A door closer's forearm is set to length by a threaded rod. This part is the nut at the end of the forearm's sleeve. Distances are from the sleeve's end, towards the rod's eye.
- Sleeve: a channel of 1.5 mm mild steel, 12 mm wide and 10 mm high at its end, with the rod's axis 6 mm from its floor. The floor's corners are rounded to 4.5 mm outside. The joint is permanent.
- Rod: M8 × 1.25. It must pass right through into the sleeve.
- At the shortest setting that any door needs, the rod's thread ends 30 mm from the sleeve; this part must not reach past it.
- Pull up to 1.3 kN at every setting.
- The fitter turns the rod by hand, so the thread must stay clean.
- Painted white with the sleeve. 100,000 pieces a year.

Thick-walled tube is already most of this part: saw it, counterbore it, tap it. S235 welds readily to the mild steel sleeve. At 12 mm outside it matches the sleeve's width, so the butt joint is flush at the middle of the floor and on the sides level with the rod's axis. Elsewhere the channel stands proud of the round tube, by 0.6 mm at the floor's corners and 1.2 mm at the rims, and the weld must fill these steps.

The length is 26 mm, short of the rod's last thread. M8 runs through the outer 17 mm, about two diameters, which is ample for 1.3 kN. The 9 mm next to the sleeve is opened to 8.5 mm, so heat and spatter from the weld stay off the thread and the rod passes freely. The thread must be plugged for painting, as a coat of paint would jam the rod.

The wall is thinnest round the 8.5 mm bore, at 1.75 mm. The ring still has 56 mm², so the pull makes only 23 MPa.

The part in OpenSCAD (millimetres):

```openscad
// Socket. z = 0 is its outer end, towards the rod's eye; the sleeve's end is at z = 26.

$fn = 96;
eps = 0.01;

socket_d = 12;
socket_l = 26;
socket_relief = 8.5;
socket_tapped = 17;  // the thread keeps clear of the weld
rod_m = 8;
point = tan(31);  // a drill's point rises this much for each mm of radius

// A drilled hole with its point, from z = 0 down.
module drill(d, depth) {
    rotate_extrude()
        polygon([
            [0, eps],
            [0, -depth - point * d / 2],
            [d / 2, -depth],
            [d / 2, eps]
        ]);
}

module tube(outside, inside, length) {
    difference() {
        cylinder(d = outside, h = length);
        translate([0, 0, -eps])
            cylinder(d = inside, h = length + 2 * eps);
    }
}

module socket() {
    difference() {
        tube(socket_d, rod_m, socket_l);
        translate([0, 0, socket_l])
            drill(socket_relief, socket_l - socket_tapped);
    }
}

socket();
```
